On the right side of a CNC router's bed, the gantry's guide rail and drive rack need something to sit on. They must stay parallel over their whole length.

Measure outward from the side beam's outer face, down from the rail's seat, and along from the rail's middle.
- Side beam: hollow mild steel, 6 mm wall; its top is 70 above the seat.
- Rail: 20 wide, 2880 long, centre line 25 out, 48 holes for M5 at 60 pitch.
- Rack: 2730 long, inner face 39.5 out, teeth down, tips 28 below the seat. 23 holes for M6 at 120 pitch, 13 below the seat. Its middle lies 15 behind the rail's.
- The pinion's end screw passes underneath; stay less than 33 below the seat.

One guide block may press down with 1.8 kN, and the pinion pushes along the rack with up to 2.4 kN. The bed is welded, and chips fall on everything. 120 a year.

Rail and rack stay parallel most surely if one bar carries both. I take 40 x 25 flat bar in S235, sawn to the rail's 2880 mm and welded to the side beam.

Welding pulls the bar out of line, so the bed is stress relieved and straightened afterwards. Then the bar's top and outer face are ground, 0.5 mm each. That leaves 39.5 x 24.5 mm and puts the rack's face where it belongs. The outer face is also the reference that the rail is set parallel to.

With 1.8 kN on one block, 25 mm out, the bar bends at the beam. Over the block's 50 mm of steel that is 1800 x 25 / (50 x 24.5² / 6) = 9 N/mm², so depth is no concern. The underside stays 8.5 mm clear of the 33 mm limit.

All threads are blind and drilled in a jig after grinding. Rail holes come from above and rack holes from the side, deep enough to meet. The rack's 15 mm offset keeps their centres at least 15 mm apart along the bar.

The model, in CadQuery:

```python
"""Right ledge. The origin is the middle of the ground bar: x points out from the side beam, y to the bed's rear, z up.
The beam's outer face is at x = -19.75 and the rail's seat at z = 12.25."""

import math
import cadquery as cq

PITCH = {5: 0.8, 6: 1}
TAP_DRILL = {5: 4.2, 6: 5}

SKIM = 0.5
RAIL_H = 17.5
RAIL_PITCH = 60
RAIL_SINK = 8.5
Y_RAIL_L = 2880
RACK_W = 22
RACK_HOLE = 15
LEDGE_W, LEDGE_H, LEDGE_TOP, RAIL_OUT = 40 - SKIM, 25 - SKIM, 685, 25
Y_RAIL_BACK, Y_RACK_BACK, Y_RACK_TIPS = 10, 25, 657  # how far their middles lie behind the bed's


def thread_depth(d, length, grip, sink):
    reach = length - grip + sink
    return math.ceil(reach + 1.5 * PITCH[d])


def blind(d, deep, core, drilled):
    """A blind hole, tapped to d, with the drill's bore and point below."""
    return (
        cq.Workplane("XZ")
        .polyline([(0, 0), (d / 2, 0), (d / 2, -deep), (core / 2, -deep), (core / 2, -drilled), (0, -drilled - core / 2 / math.tan(math.radians(59)))])
        .close()
        .revolve(360, (0, 0, 0), (0, 1, 0))
        .val()
    )


def tap(d, length, grip, sink):
    """A blind tapped hole for a screw."""
    deep = thread_depth(d, length, grip, sink)
    return blind(d, deep, TAP_DRILL[d], deep + math.ceil(2 * PITCH[d]))


rail_holes = (
    cq.Workplane("XY", origin=(RAIL_OUT - LEDGE_W / 2, 0, LEDGE_H / 2))
    .rarray(1, RAIL_PITCH, 1, 48)
    .eachpoint(tap(5, 20, RAIL_H, RAIL_SINK), True)
)

rack_z = Y_RACK_TIPS + RACK_HOLE - (LEDGE_TOP - LEDGE_H / 2)
rack_holes = (
    cq.Workplane("YZ", origin=(LEDGE_W / 2, Y_RACK_BACK - Y_RAIL_BACK, rack_z))
    .rarray(120, 1, 23, 1)
    .eachpoint(tap(6, 25, RACK_W, 6.5), True)
)

bar = (
    cq.Workplane("XY")
    .box(LEDGE_W, Y_RAIL_L, LEDGE_H)  # top and outer face are ground; the rail is set parallel to that face
    .cut(rail_holes)
    .cut(rack_holes)
)

result = bar
```
